Design the lower half of the clamp that holds a drone's springy landing hoop under its hub. The upper half is done. Its joint face lies on the hoop's axis, is 38 mm wide across the hoop and 20 mm long along it, and has two M4 threads, 9 mm deep, 14.5 mm either side of the axis.

The hoop is a 16 mm tube in a rubber sleeve 22 mm across and 20 mm long. The rubber must be gripped, yet let the tube flex. In flight the part carries only the landing gear's weight. The bad case is touching down on one skid: the hoop then levers against the far clamp and pulls this part down with 1.85 kN. Four per aircraft, 600 a year, out in the wet.

The part is a small bridge between two screws, loaded by the rubber in its half-round seat. The seat is cut to 21.2 mm, so closing the clamp squeezes the 22 mm sleeve by 0.8 mm.

At 14 mm high, 3.4 mm of metal is left under the seat. Each screw carries 925 N. With the rubber spreading the load, the middle bends with 925 × (14.5 − 5.3) = 8.5 N m, and 8,500 / 38.5 mm³ gives about 220 MPa. 6061-T6 yields near 270 MPa, so this holds, but without much to spare.

It is milled from 6061 and matches the 38 × 20 mm face above, with 1 mm corners. The 4.5 mm holes run straight through, and 20 mm screws reach 6 mm into the upper half. Taking out the screws frees the hoop from the hub.

The model, in OpenSCAD:

```openscad
// Leg cap.

$fn = 96;

eps = 0.01;

clear_m4 = 4.5;  // ISO 273 medium
saddle_w = 38;
saddle_l = 20;
saddle_bore = 21.2;
leg_cap_h = 14;
leg_cap_bolts = [-14.5, 14.5];
corner_r = 1;

module leg_cap_outline() {
    difference() {
        offset(r = corner_r)
            offset(delta = -corner_r)
                translate([-saddle_w / 2, -leg_cap_h])
                    square([saddle_w, leg_cap_h]);
        circle(d = saddle_bore);
    }
}

module leg_cap() {
    difference() {
        rotate([90, 0, 0])
            linear_extrude(height = saddle_l, center = true)
                leg_cap_outline();
        for (x = leg_cap_bolts)
            translate([x, 0, -leg_cap_h - eps])
                cylinder(d = clear_m4, h = leg_cap_h + 2 * eps);
    }
}

leg_cap();
```
